- In a delivery robot's head, this part holds a touchscreen and an upward-looking camera over a loudspeaker.
- Datum: the top of the head's chassis sheet, on the robot's centre line.
- Chassis: M4 nuts at 40 mm left and right, 92 mm ahead and 108 mm back.
- Screen: glass centre 24 mm ahead and 111 mm up, facing forward and up, 20° from level. Its back is 18 mm behind the glass, with M4 threads 75 × 75 mm.
- Camera: base level, 111.5 mm up and 66 mm back, with M3 threads 14 mm left and right.
- Loudspeaker: 52 mm square and 32 mm high, 10 mm back.
- A computer starts 65 mm to the left, and a circuit board 68 mm to the right.
- Load: a hand pressing the screen with 150 N.
- Yearly need: 2,000.

Screen and camera sit at fixed angles to each other, so one folded strip carries both and no adjustment is needed. It is 2 mm aluminium, 110 mm wide: that holds the 75 mm screw pattern and stays between the computer and the board.

The strip stands on two feet, turned outward so that their screws are reached from above. The front leg rises about 70 mm. From there the sheet slopes up at 20° under the screen, then runs level under the camera and drops down the rear leg. The loudspeaker and its wires fit underneath.

The legs stand 176 mm apart. With 150 N under the screen's middle, taken as simply supported, the sheet sees 6 N m on Z = 73 mm³, or 83 MPa, which 5052-H32 takes. It gives up to 3 mm, less with the screen screwed on. The push is tilted, so it also sways the legs backward; that is to be tested. The screen's four holes are 4.5 mm and leave some play to centre the glass in the head's opening. Laser cutting and bending need no tool of their own.

The model, in CadQuery:

```python
"""Screen mount. A bridge over the speaker: the screen lies on its slope, the ceiling camera on its level top.

Heights count from the floor: the top of the chassis sheet, the brief's datum, is at z = 1112.5. The robot faces -Y.
"""

import math
import cadquery as cq

SIDES = (-1, 1)
CLEAR = {3: 3.4, 4: 4.5}  # ISO 273 medium
HEAD_SEAM = 1110
HEAD_FRONT = -124
HEAD_BROW = 1187
HEAD_SLOPE = 20
SCREEN_Y = -24
SCREEN_DEEP = 18
SKY_Y = 66
CROSS_T = 2.5
CROSS_TOP = HEAD_SEAM + CROSS_T
MOUNT_T, MOUNT_W, MOUNT_LEGS, MOUNT_TOP = 2, 110, (-80, 96), 1224
MOUNT_SCREWS = [(s * 40, y) for s in SIDES for y in (-92, 108)]
SCREEN_HOLES, SKY_HOLES = (75, 75), 28  # VESA 75


def tan(degrees):
    return math.tan(math.radians(degrees))


def folded(corners, t, r, width):
    """Bent sheet, t thick with inside radius r, along the corners (y, z) of its middle line."""
    points = [cq.Vector(*p) for p in corners]
    ways = [(b - a).normalized() for a, b in zip(points, points[1:])]
    left, right, radii = [], [], []
    for point, a, b in zip(points, ways[:1] + ways, ways + ways[-1:]):
        mitre = cq.Vector(-a.y - b.y, a.x + b.x) * (t / 2 / (1 + a.dot(b)))
        left.append(point + mitre)
        right.append(point - mitre)
        turn = a.cross(b).z
        if abs(turn) > 1e-6:
            radii += [(left[-1], r + t * (turn < 0)), (right[-1], r + t * (turn > 0))]
    outline = [(p.x, p.y) for p in right + left[::-1]]
    sheet = cq.Workplane("YZ").polyline(outline).close().extrude(width / 2, both=True)
    for corner, radius in radii:
        sheet = sheet.edges(cq.selectors.NearestToPointSelector((0, corner.x, corner.y))).fillet(radius)
    return sheet


SCREEN = cq.Plane(
    origin=(0, SCREEN_Y, HEAD_BROW + (SCREEN_Y - HEAD_FRONT) * tan(HEAD_SLOPE)),
    xDir=(1, 0, 0),
    normal=(0, -tan(HEAD_SLOPE), 1),
)

t, (front, rear) = MOUNT_T, MOUNT_LEGS
middle = SCREEN.toWorldCoords((0, 0, -SCREEN_DEEP - t / 2))
foot, top = CROSS_TOP + t / 2, MOUNT_TOP - t / 2
slope = [
    (front, middle.z + (front - middle.y) * tan(HEAD_SLOPE)),
    (middle.y + (top - middle.z) / tan(HEAD_SLOPE), top),
]
mount = folded(
    [(front - 19, foot), (front, foot), *slope, (rear, top), (rear, foot), (rear + 19, foot)], t, t, MOUNT_W
)
mount = mount.edges("|Z").edges("<Y or >Y").fillet(5)

screen_holes = (
    cq.Workplane(SCREEN)
    .workplane(offset=-SCREEN_DEEP)
    .rarray(*SCREEN_HOLES, 2, 2)
    .circle(CLEAR[4] / 2)
    .extrude(-t)
)
screws = cq.Workplane("XY").pushPoints(MOUNT_SCREWS).circle(CLEAR[4] / 2).extrude(MOUNT_TOP + t)
sky_holes = (
    cq.Workplane("XY")
    .pushPoints([(s * SKY_HOLES / 2, SKY_Y) for s in SIDES])
    .circle(CLEAR[3] / 2)
    .extrude(MOUNT_TOP + t)
)

result = mount.cut(screen_holes).cut(screws).cut(sky_holes)
```
